A gear reducer hangs by its feet under a welded cart frame. Two steel tubes, 50 wide with 5 mm walls, run above the feet, one over each side. Their walls are too thin to thread. Design the seat between each tube and its pair of feet.

- The tube's clear length between two cross plates is 360, centred on the wheel axle.
- Foot bolts: M12 x 40, at 75 to one side of the axle line and 95 to the other, on the tube's centre line.
- Each foot is 22 thick. Shims of 0.5 to 4 go between foot and seat.
- Each bolt is pulled down with up to 2.5 kN, from drive torque and weight, in both directions of travel.
- Heat from the frame's welds may pull the tubes slightly out of place.
- 120 a year.

With shims of 0.5 to 4, the bolt reaches 14 to 17.5 mm past the shim. The seat has to hold all of that as thread and keep the bolt's tip off the tube.

I use S235 flat bar of 28 x 50, sawn to 360. It is as wide as the tube and fills the space between the cross plates, so its place needs no measuring. With 28 mm of depth, the tip stays more than 10 mm short of the tube, whichever shim is in. At least 14 mm of thread carries 2.5 kN, or 30 MPa in the bolt.

The two M12 holes are drilled through the pad and tapped on the welded frame, so that welding distortion does not shift them. The tube closes their upper end, so the tap cannot run right through. They are threaded 20 deep, which takes the bolt's 17.5. They lie 75 and 95 either side of the pad's middle, which is the axle line.

The part in CadQuery (millimetres):

```python
"""Reducer pad. z runs along the tube, with the axle line at z = 0, and +x points down to the foot."""

import cadquery as cq

BAY = 360  # length of the wheel bay
TUBE_B = 50
PAD_T = 28
REDUCER_FEET_X = (-75, 95)

REDUCER_PAD_HOLES = [(0, x) for x in REDUCER_FEET_X]
thread = 12

result = (
    cq.Workplane("XY")
    .box(PAD_T, TUBE_B, BAY)
    .faces(">X")
    .workplane(origin=(0, 0, 0))
    .pushPoints(REDUCER_PAD_HOLES)
    .hole(thread)
)
```
